A mower's blade motor slides up and down through the deck's floor to set the cutting height. We need the part that guides it there and keeps grass and water below. Heights are above ground, radii from the blade's axis.

The floor lies from 106 to 109, with a 94.6 mm opening and M5 inserts on 61 mm radius at 45, 135, 225 and 315°. The motor's PTFE-coated can is 79.8 mm across. Its lower edge travels from 40 to 85, and ears at its top must land at 152 in the lowest position, pressed down with up to 200 N. The lifting screw pulls on the axis.

A wiper seal, 80 × 88 × 5.5, has to face the grass. Three steel tubes, 8 mm outside, stand on 52 mm radius at 90, 210 and 330°, from 152 upward. M5 screws through them end at 136, and the tubes must stand exactly centred. They also take the motor's 0.9 N m.

2,000 pieces a year.

Guide and seal have to share one axis, so I die-cast the sleeve in A380 and bore both in one chucking: 80 mm from height 106 to 150.5, with a lead-in from there to 152, and an 88 mm seat for the wiper below. The can has 0.2 mm of play. As the pull is on the axis, 44.5 mm of guide is enough, and the can fills all of it at both ends of travel.

The wall is about 4 mm thick, and its top edge is the lower stop. A 4 mm flange rests on the floor with four ears for the M5 screws. The sleeve's lower end passes through the opening, and an O-ring groove in the flange surrounds it.

Three bosses rise beside the wall to 152, tied to it by ribs and tapped M5, 17.5 deep. Round each, three small ribs stand 2.5 mm higher and centre the tube, so the assembler only drops it in.

The model, in CadQuery:

```python
"""Guide sleeve."""

import math
import cadquery as cq


def tan(angle):
    return math.tan(math.radians(angle))


def polar(radius, angle):
    return radius * math.cos(math.radians(angle)), radius * math.sin(math.radians(angle))


CUT_LOW = 20
DECK_WALL = 3
FLOOR_Z = 106
FLOOR_TOP = FLOOR_Z + DECK_WALL
CAN_D = 80
CAN_TOP = 140
EAR_T = 8
EAR_TURNS = (45, 135, 225, 315)
POST_TURNS, POST_D, POST_SOCKET = (90, 210, 330), 8, 2.5
POSTS = [polar(52, a) for a in POST_TURNS]
SLEEVE_TOP, SLEEVE_END = CUT_LOW + CAN_TOP - EAR_T, 100


def turned(points):
    """Half a section (radius, z), revolved about z."""
    return cq.Workplane("XZ").polyline(points).close().revolve(360, (0, 0, 0), (0, 1, 0))


def about_z(body, angle):
    return body.rotate((0, 0, 0), (0, 0, 1), angle)


def pad(x, length, width, radius):
    """A drafted pad on the flange, with rounded corners."""
    lean = 4 * tan(2.4)
    low = cq.Sketch().rect(length, width).vertices().fillet(radius)
    high = cq.Sketch().rect(length - 2 * lean, width - 2 * lean).vertices().fillet(radius - lean)
    return (
        cq.Workplane("XY", origin=(x, 0, FLOOR_TOP))
        .placeSketch(low, high.moved(cq.Location(cq.Vector(0, 0, 4))))
        .loft(ruled=True)
    )


def peg(at, z0, z1, d0, d1):
    """An upright boss, pin or hole: d0 across at z0 and d1 at z1."""
    return cq.Workplane(
        obj=cq.Solid.makeCone(d0 / 2, d1 / 2, abs(z1 - z0), cq.Vector(at[0], at[1], z0), cq.Vector(0, 0, z1 - z0))
    )


def core(at, z0, z1, d, draft=0.7):
    """A drafted boss or cored hole, d across at its narrow end z0."""
    return peg(at, z0, z1, d, d + 2 * abs(z1 - z0) * tan(draft))


def rib(x0, x1, z0, z1, tip=1.6):
    """A drafted rib along x, with its tip at z0 and its root at z1."""
    growth = 2 * abs(z1 - z0) * tan(0.6)
    return (
        cq.Workplane("XY", origin=((x0 + x1) / 2, 0, z0))
        .rect(x1 - x0, tip)
        .workplane(offset=z1 - z0)
        .rect(x1 - x0 + growth, tip + growth)
        .loft(ruled=True)
    )


def tapped(d, depth, drill, drill_depth):
    """A blind tapped hole into -z, with the drill's point."""
    return turned([(0, 0), (d / 2, 0), (d / 2, -depth), (drill / 2, -depth), (drill / 2, -drill_depth), (0, -drill_depth - drill / 2 / tan(59))])


def ring(inner, outer, z0, z1, draft=0.0):
    """A ring, or a groove that narrows toward z1."""
    lean = abs(z1 - z0) * tan(draft)
    return turned([(inner, z0), (outer, z0), (outer - lean, z1), (inner + lean, z1)])


def bored(profile):
    """What a boring bar takes out inside this profile (radius, z)."""
    return turned([(0, profile[0][1]), *profile, (0, profile[-1][1])])


SLEEVE_BORE = [(44.5, SLEEVE_END), (44, SLEEVE_END + 0.5), (44, SLEEVE_END + 6), (CAN_D / 2, SLEEVE_END + 6), (CAN_D / 2, SLEEVE_TOP)]
SLEEVE_HOLES, POST_THREAD = [polar(61, a) for a in EAR_TURNS], (5, 17.5, 4.2, 20.5)


def guide_post():
    """A boss on the x axis, with the rib that ties it to the sleeve."""
    at = (52, 0)
    post = core(at, SLEEVE_TOP, FLOOR_TOP, 9, 0.9).union(rib(42, 50, SLEEVE_TOP - 0.5, FLOOR_TOP + 3, 2.6))
    # Three ribs on each boss rise past it, and centre the guide post
    for turn in (-60, 60, 180):
        post = post.union(about_z(rib(3, 5.6, SLEEVE_TOP + POST_SOCKET, FLOOR_TOP, 2), turn).translate((*at, 0)))
    return post.cut(core(at, SLEEVE_TOP, SLEEVE_TOP + POST_SOCKET + 1, POST_D + 0.04, 3))


def guide_sleeve_casting():
    """About the blade's axis, at its height above the ground."""
    casting = turned([
        (43.6, SLEEVE_END), (46.8, SLEEVE_END), (47, FLOOR_TOP), (55, FLOOR_TOP),
        (54.8, FLOOR_TOP + 4), (44.4, FLOOR_TOP + 4), (43.7, SLEEVE_TOP), (41, SLEEVE_TOP),
        (40.2, SLEEVE_TOP - 1.5), (38.5, SLEEVE_TOP - 1.5), (39.65, SLEEVE_END + 5.5), (43.2, SLEEVE_END + 5.5),
    ])
    casting = casting.union(pad(52, 8, 28, 1.5))
    ear = pad(57, 24, 16, 7.4)
    for a in EAR_TURNS:
        casting = casting.union(about_z(ear, a))
    post = guide_post()
    for a in POST_TURNS:
        casting = casting.union(about_z(post, a))
    casting = casting.cut(ring(48.9, 51.8, FLOOR_TOP, FLOOR_TOP + 1.5, 8))
    for at in SLEEVE_HOLES:
        casting = casting.cut(peg(at, FLOOR_TOP, FLOOR_TOP + 4, 6.2, 5.6))
    return casting


sleeve = guide_sleeve_casting().cut(bored(SLEEVE_BORE))
for x, y in POSTS:
    sleeve = sleeve.cut(tapped(*POST_THREAD).translate((x, y, SLEEVE_TOP)))

result = sleeve
```
